A small piezo motor sits in a cup-shaped housing round a drive screw. This plate closes the cup and hangs the motor on the screw's bush. Datum: screw axis, with z = 0 at the cup's rim; x runs along the cup, z out of it.

- Bush: 3/8-40 thread from z = -3 to 0; its flange face lies at z = 1.
- Cup: 15 mm wide with 1 mm walls. Its inside ends in a 6.5 mm radius round the axis and at x = 23, with 3 mm corners. Vented M1.6 screws come through its sides at x = 8.5, z = -1.4.
- Motor parts begin at z = -5.
- Leads leave through a 4.45 mm insulating liner at x = 16.
- A lead clamp sits on z = 1. Its three M1.6 screws, at (16, ±4.8) and (11.2, 0), enter 3.3 mm.
- Motor reaction: about 40 N mm.
- Vacuum; 600 a year.

The plate has to be thin outside, yet hold three sets of threads. I mill it from aluminium 6061-T6 as a 1 mm cover with a 3 mm spigot below it. The cover follows the cup's outline, 31.5 x 15 mm.

The spigot fills the cup's mouth with 0.05 mm of play all round, so it locates the cup and takes the motor's reaction without relying on the side screws. It is also deep enough for their M1.6 threads, 4.1 mm long from each side, and it ends 2 mm short of the motor.

With cover and spigot together, the clamp's screws find 4 mm of metal for their 3.3 mm. The holes go through, so they vent themselves.

The bush's thread also runs right through. The plate screws on until its cover meets the flange, and a bond then keeps it from turning. The lead hole is 4.5 mm, which leaves room to bond the liner.

The part in FreeCAD (millimetres):

```python
"""Motor plate."""

import FreeCAD as App
import Part
from FreeCAD import Vector
import math

PITCH = {1.6: 0.35, 2: 0.4, 2.5: 0.45, 3: 0.5, 4: 0.7, 6: 1}  # ISO metric coarse
RUN_OUT = 1.6  # pitches of plain hole under a blind thread
SIDE_TAP = 4.1
BREAK = 0.3
BARREL_D = 9.525
CASE_W = 15
CASE_X = 24
CASE_R = 4
WALL = 1
SPIGOT_H = 3
SPIGOT_PLAY = 0.05
PLATE_T, SIDE_SCREW_X, SIDE_SCREW_DOWN = 1, 8.5, 1.4
CLAMP_X = 16
CLAMP_HOLES = 4.8
WIRE_HOLE = 4.5

CLAMP_SCREWS = [(CLAMP_X, -CLAMP_HOLES), (CLAMP_X - CLAMP_HOLES, 0), (CLAMP_X, CLAMP_HOLES)]
PLATE_TAPS = [((SIDE_SCREW_X, s * (CASE_W / 2 - WALL - SPIGOT_PLAY), -SIDE_SCREW_DOWN), (0, s, 0), 1.6, SIDE_TAP) for s in (-1, 1)]


def tapped(holes):
    tools = []
    for mouth, way, size, depth in holes:
        start, inward = Vector(*mouth), Vector(*way) * -1
        tools.append(Part.makeCylinder(size / 2, depth, start, inward))
        tools.append(Part.makeCylinder((size - PITCH[size]) / 2, depth + RUN_OUT * PITCH[size], start, inward))
    return tools


def through(x, y, diameter):
    return Part.makeCylinder(diameter / 2, SPIGOT_H + PLATE_T + 2, Vector(x, y, -SPIGOT_H - 1))


def case_outline(inset=0):
    x, y, r = CASE_X - inset, CASE_W / 2 - inset, CASE_R - inset
    k = r * (1 - math.sqrt(0.5))  # from the square corner to the middle of its arc
    outline = [
        Part.LineSegment(Vector(0, -y, 0), Vector(x - r, -y, 0)),
        Part.Arc(Vector(x - r, -y, 0), Vector(x - k, -y + k, 0), Vector(x, -y + r, 0)),
        Part.LineSegment(Vector(x, -y + r, 0), Vector(x, y - r, 0)),
        Part.Arc(Vector(x, y - r, 0), Vector(x - k, y - k, 0), Vector(x - r, y, 0)),
        Part.LineSegment(Vector(x - r, y, 0), Vector(0, y, 0)),
        Part.Arc(Vector(0, y, 0), Vector(-y, 0, 0), Vector(0, -y, 0)),
    ]
    return Part.Face(Part.Wire([edge.toShape() for edge in outline]))


plate = case_outline().extrude(Vector(0, 0, PLATE_T))
rim = [e for e in plate.Edges if e.CenterOfMass.z > PLATE_T - 0.01]
plate = plate.makeChamfer(BREAK, rim)
spigot = case_outline(WALL + SPIGOT_PLAY).extrude(Vector(0, 0, -SPIGOT_H))
plate = plate.fuse(spigot).removeSplitter()

holes = [through(0, 0, BARREL_D), through(CLAMP_X, 0, WIRE_HOLE)]
holes += [through(x, y, 1.6) for x, y in CLAMP_SCREWS]
holes += tapped(PLATE_TAPS)

result = plate.cut(holes).removeSplitter()
Part.show(result)
```
